Please design the ring that keeps a toothed belt from wandering off its pulley; one sits at each side of the belt.

Datum is the side face of the pulley's teeth, 17.95 mm across. A 15.01 mm journal carries the ring. At 1.2 mm from the datum stands a ball bearing pressed on the same journal: its inner ring is 17.9 mm across and turns with the pulley, its outer ring stands still. The bearing shuts the ring in, so it needs no grip of its own.

The belt's back runs at 9.6 mm radius, and the belt only brushes the ring. The housing leaves 12 mm radius. About 900 rpm, dry indoor air, 12,000 a year.

The belt only brushes this ring, so it can be plastic, and 12,000 a year suit a mould. PA6 wears well against a belt.

At 21 mm across, the ring stands 0.9 mm above the belt's back and stays 1.5 mm clear of the housing. From 18.6 mm outward its inner face falls back by 0.2 mm, a flare that leads the belt in.

On the other side, a hub 17.5 mm across touches only the bearing's turning inner ring. The disc is 0.9 mm thick and the hub 1.2, so 0.3 mm of air separates the disc from the standing outer ring. A 0.2 mm radius eases the corner at the hub.

The 15.2 mm bore slips over the journal, since the bearing does the holding, and has 1 degree of draft.

CAD program (FreeCAD, mm):

```python
"""Pulley flange. z = 0 lies against the teeth; the hub touches only the bearing's inner ring."""

import math
import FreeCAD as App
import Part
from FreeCAD import Vector

DRAFT = 1
FLANGE_D, FLANGE_T, FLANGE_HUB_D, FLANGE_L, FLANGE_BORE = 21, 0.9, 17.5, 1.2, 15.2
FLANGE_FLARE_D, FLANGE_FLARE, FLANGE_ROOT_R = 18.6, 0.2, 0.2  # the flare leads the belt in


def lean(height):
    """What a moulded wall of that height leans by."""
    return height * math.tan(math.radians(DRAFT))


root_start = Vector(FLANGE_HUB_D / 2 + FLANGE_ROOT_R, 0, FLANGE_T)
root_end = Vector(FLANGE_HUB_D / 2, 0, FLANGE_T + FLANGE_ROOT_R)
root_inset = FLANGE_ROOT_R * (1 - math.sqrt(0.5))
root_mid = Vector(FLANGE_HUB_D / 2 + root_inset, 0, FLANGE_T + root_inset)

outside = Part.makePolygon([
    root_end,
    Vector(FLANGE_HUB_D / 2, 0, FLANGE_L),
    Vector(FLANGE_BORE / 2, 0, FLANGE_L),
    Vector(FLANGE_BORE / 2 + lean(FLANGE_L), 0, 0),
    Vector(FLANGE_FLARE_D / 2, 0, 0),
    Vector(FLANGE_D / 2, 0, FLANGE_FLARE),
    Vector(FLANGE_D / 2, 0, FLANGE_T),
    root_start,
])
root = Part.Arc(root_start, root_mid, root_end).toShape()
half = Part.Face(Part.Wire(outside.Edges + [root]))
flange = half.revolve(Vector(0, 0, 0), Vector(0, 0, 1), 360)

result = flange
Part.show(result)
```
